- Two halves of a grill basket have to swing on each other at the front. This part links them.
- Each half ends in a straight 2.4 mm stainless bar. Both halves are finished closed rings before this part goes on, and seasonal staff fit it by hand.
- Shut, the bars are parallel with 9 mm between their axes. The part must hold them no further apart than about that.
- Ribs of 3.2 mm wire cross the bars 15 mm either side of the middle, leaving 26.8 mm between them.
- The lid turns through 241° and must not work the part off the bars.
- The first sausage, up to 25 mm thick, lies 34 mm behind the bars.
- Load: 5 N, if the full basket is lifted by its lid.
- Up to 300 °C, wet, washed often, near food. 100,000 a year.

Closed rings rule out a plain bushing, so the link has to wind on like a key ring. It is a coil of 1 mm stainless spring wire, grade 301, which opens for fitting and springs shut again.

The bars measure 9 + 2.4 = 11.4 mm over their outsides. A mean diameter of 12.5 mm gives a bore of 11.5 mm, which holds them at their shut distance with 0.1 mm to spare.

The middle 2.5 turns have a pitch of 7 mm. Their 6 mm gaps let the 2.4 mm bars pass while the coil is wound on. At each end 1.25 turns are wound at 1.1 mm pitch, leaving only 0.1 mm between wires, so a bar does not find its way out.

Overall the coil is 21.3 mm long and floats about 5.5 mm between the ribs. After winding it is tumbled to take the burrs off its cut ends.

The part in CadQuery (millimetres):

```python
"""Hinge coil."""

import math

import cadquery as cq

COIL_WIRE, COIL_D = 1, 12.5
COIL_END, COIL_MIDDLE = (1.25, 1.1), (2.5, 7)  # turns, pitch
COIL_RUNS = [COIL_END, COIL_MIDDLE, COIL_END]
COIL_LENGTH = sum(turns * pitch for turns, pitch in COIL_RUNS)

edges = []
z, turned = -COIL_LENGTH / 2, 0
for turns, pitch in COIL_RUNS:
    helix = cq.Wire.makeHelix(pitch, turns * pitch, COIL_D / 2, center=cq.Vector(0, 0, z))
    edges += helix.rotate(cq.Vector(0, 0, 0), cq.Vector(0, 0, 1), 360 * turned).Edges()
    z, turned = z + turns * pitch, turned + turns
path = cq.Wire.assembleEdges(edges)

# the wire's section stands square to the start of the coil
section = cq.Plane(
    origin=(COIL_D / 2, 0, -COIL_LENGTH / 2),
    xDir=(1, 0, 0),
    normal=(0, math.pi * COIL_D, COIL_END[1]),
)
coil = (
    cq.Workplane(section)
    .circle(COIL_WIRE / 2)
    .sweep(path, isFrenet=True, transition="transformed")
)

result = coil
```
